- Two of these hold a 16 kg battery down in a skate's electrics box. The battery has to come out with a screwdriver.
- Datum: an M4 thread in the box's floor, z = 0 on the floor, y toward the rear wall.
- Battery: front face at y = 12, rear at y = 172, top at z = 96.
- Two foam pads, 4 mm thick and centred at y = 36 and 148, lie on it under each strap and should be squeezed by about 1.3 mm.
- Rear wall: y = 172 to 173.5, with a slot 26 mm wide from z = 98.2 to 100.2.
- The lid's underside is at z = 105.
- Flexible leads, 2 to 5 mm thick, cross above one strap's screw and foot, at about y = 2.5 and z = 30 to 67.
- Load: a jolt that lifts the battery with its own weight, 157 N, shared by two.
- Some damp.
- 600 a year.

One screw is enough if the far end hooks in. The strap is a Z of 1.5 mm DC01: a foot on the floor, a leg up the battery's front and an arm across its top. The arm's end passes through the slot and 2 mm beyond the wall. To free the battery, each strap's screw comes out, and the strap slides forwards and lifts off. Where the leads cross, they are first eased aside, clear of the screwdriver and the foot.

The arm's underside is at 98.7 mm, which leaves the pads 2.7 mm. The leg stands 1 mm off the battery, so tolerances don't keep the strap from seating.

A width of 25 mm fits the slot. In a jolt each pad pushes up with 39 N, about 25 mm from the strap's nearer end: 39 x 25 / 9.4 = 104 MPa, which the sheet bears without a rib. The foot is 20 mm long with a 4.5 mm hole, far enough from the bend for the screw's head. Zinc plating keeps off the damp.

The model, in CadQuery:

```python
"""Battery strap. Its origin lies under its screw."""

import cadquery as cq

SHEET = 1.5
WALL_Y = -238
TRAY_Z = 42
FLOOR_Z = TRAY_Z + SHEET
BATTERY = (450, 160, 96)
BATTERY_PLAY = 1
PAD_T = 4
PAD_SQUEEZE = 1.3
BATTERY_Y = WALL_Y - SHEET - BATTERY[1] / 2
BATTERY_FRONT = BATTERY_Y - BATTERY[1] / 2
STRAP_Y, STRAP_Z = BATTERY_FRONT - BATTERY_PLAY, FLOOR_Z + BATTERY[2] + PAD_T - PAD_SQUEEZE
STRAP_W = 25
STRAP_FOOT = 20
STRAP_SCREW_Y = STRAP_Y - 11

leg, top = STRAP_Y - STRAP_SCREW_Y, STRAP_Z - FLOOR_Z
end = WALL_Y + 2 - STRAP_SCREW_Y

result = (
    cq.Workplane("YZ")
    .polyline([
        (leg - STRAP_FOOT, 0),
        (leg, 0),
        (leg, top),
        (end, top),
        (end, top + SHEET),
        (leg - SHEET, top + SHEET),
        (leg - SHEET, SHEET),
        (leg - STRAP_FOOT, SHEET),
    ])
    .close()
    .extrude(STRAP_W / 2, both=True)
    # bends: inside radius SHEET, outside radius 2 * SHEET
    .edges(cq.selectors.NearestToPointSelector((0, leg - SHEET, SHEET))).fillet(SHEET)
    .edges(cq.selectors.NearestToPointSelector((0, leg, 0))).fillet(2 * SHEET)
    .edges(cq.selectors.NearestToPointSelector((0, leg, top))).fillet(SHEET)
    .edges(cq.selectors.NearestToPointSelector((0, leg - SHEET, top + SHEET))).fillet(2 * SHEET)
    # screw hole in the foot
    .cut(cq.Workplane("XY").circle(4.5 / 2).extrude(2 * SHEET))
)
```
